The flight controller of a six-rotor aircraft senses motion and must be kept from the rotors' vibration. It needs a small carrier that floats on rubber. Positions are from the carrier's centre.

- Four ball dampers stand on a 72 x 32 mm rectangle. Each has a neck 6.5 mm across and 2 mm long, between lips 10 mm across, which snaps into a hole.
- The controller is a flat-bottomed case, 56 x 44 mm and 42 g, centred on top and held by double-sided tape.
- It must stay flat, so that the sensors keep their alignment.
- Landing shock is 2 g.
- Dry, under a cover; 100 a year, with no tooling.

The dampers' necks decide the thickness: 2 mm sheet fills them without play. At 2 g the controller weighs under 1 N, so strength is no issue, and flat 6061 sheet keeps the sensors aligned.

The outline is 86 x 46 mm with 6 mm corners, which puts 7 mm between each damper's centre and the edges. After the 6.5 mm holes, 3.75 mm of metal remain round the necks. The lips stay 3 mm clear of the case's ends.

A window of 42 x 30 mm takes about 7 g out of the middle. It leaves a border 7 mm wide under the case for the tape.

All of this is one flat contour with holes, so it is laser-cut without a tool. Deburring matters here, since a sharp edge would cut the rubber necks. The plate is then anodised.

The part in FreeCAD (millimetres):

```python
"""Pilot plate."""

import FreeCAD as App
import Part
from FreeCAD import Vector

PLATE_T = 2
DAMPER_NECK = 6.5
PILOT_BOX = (56, 44, 14)
PILOT_DAMPERS = (72, 32)
DAMPER_EAR = 14


def grid(across, along):
    return [(i * across / 2, j * along / 2) for i in (-1, 1) for j in (-1, 1)]


def rounded_plate(width, length, radius):
    box = Part.makeBox(width, length, PLATE_T, Vector(-width / 2, -length / 2, 0))
    corners = [e for e in box.Edges if e.BoundBox.ZLength > PLATE_T / 2]
    return box.makeFillet(radius, corners)


def cut_holes(points, diameter):
    """Round holes as shapes of their own."""
    return [Part.makeCylinder(diameter / 2, PLATE_T, Vector(x, y, 0)) for x, y in points]


def window(width, length):
    return rounded_plate(width, length, min(5, 0.45 * min(width, length)))


def damped_outline(pitch):
    outline = rounded_plate(pitch[0] + DAMPER_EAR, pitch[1] + DAMPER_EAR, DAMPER_EAR / 2 - 1)
    return outline.cut(cut_holes(grid(*pitch), DAMPER_NECK))


plate = damped_outline(PILOT_DAMPERS)
plate = plate.cut(window(PILOT_BOX[0] - 14, PILOT_BOX[1] - 14))

result = plate
Part.show(result)
```
